- Seals a sheet-steel connector box against the back of a robot's cast base.
- Base: a milled face, 436 × 230 mm, with a cable window of 170 × 150 mm in its middle.
- Box: walls 360 × 174 mm outside, with a flange 26 mm wide along each side. The flanges stop 4 mm short of each corner, and the open seams there are filled with sealant.
- Twelve M6 screws, from the middle: at ±195 mm across with ±55 mm up, and at ±150 and ±50 mm across with ±102 mm up.
- The flange is 2 mm sheet and bends if the seal is too hard.
- The box must touch bare metal through its screws, for earthing.
- Dust, water jets, 5 to 40 °C, ten years.
- 400 a year.

Thin sheet metal can't press hard, so the seal has to be soft and the screws close together. Closed-cell EPDM sponge stands water and ageing, and 2 mm of it squeezed to 1.6 mm, or 20%, makes up for a flange that isn't quite flat. Solid rubber won't do: 24 mm wide under the flange's flat and 2 mm thick, it takes several MPa to give 20%, and 1 MPa already puts 430 MPa on the flange at its bend, more than mild sheet bears. The screws are 100 to 110 mm apart along each side.

The outline follows the flange, 412 × 226 mm, with 20 mm corners. The opening is 344 × 158 mm, so the rubber reaches 8 mm inside the line of the walls. This puts it under the bend and the box's corners, where the flanges stop, and it still clears the cable window. No flange presses it at the corners, so the sealant in the seams must lie flush with the flanges' underside, and be cured, before the box goes on.

It is one closed frame with no joint that could leak, cut from flat sheet with its twelve 11.5 mm holes. The washers in the holes, with the screws through them, also hold it in place while the box goes on.

With plain 6.6 mm screw holes, nothing stops the squeeze at 1.6 mm: tight screws crush the rubber and bend the flange, and as the rubber relaxes they lose their grip, and the earth its contact. So each hole takes a plain steel M6 washer, 12 mm across and 1.6 mm thick, and the screws clamp metal on metal. The holes are 0.5 mm smaller than the washers, so that the rubber grips them on the upright face, and 5 mm of rubber is left outside each washer. The twelve washers are ordered with the gasket, and pressed in before it is fitted.

The model, in CadQuery:

```python
"""Box gasket."""

import cadquery as cq


def grid(width, height):
    return [(u * width / 2, v * height / 2) for u, v in ((1, 1), (-1, 1), (-1, -1), (1, -1))]


BOX_W = 360
BOX_H = 174
BOX_FLANGE = 26
GASKET = 2  # under the box
WASHER_HOLE = 11.5  # grips a plain M6 washer, 12 across, whose thickness of 1.6 stops the squeeze
BOX_BOLTS = [*grid(BOX_W + 30, 110), *grid(300, BOX_H + 30), *grid(100, BOX_H + 30)]

opening = (
    cq.Workplane("XY")
    .rect(BOX_W - 16, BOX_H - 16)
    .extrude(GASKET)
    .edges("|Z")
    .fillet(6)
)

frame = (
    cq.Workplane("XY")
    .rect(BOX_W + 2 * BOX_FLANGE, BOX_H + 2 * BOX_FLANGE)
    .extrude(GASKET)
    .edges("|Z")
    .fillet(20)
    .cut(opening)
)

holes = cq.Workplane("XY").pushPoints(BOX_BOLTS).circle(WASHER_HOLE / 2).extrude(GASKET)

result = frame.cut(holes)
```
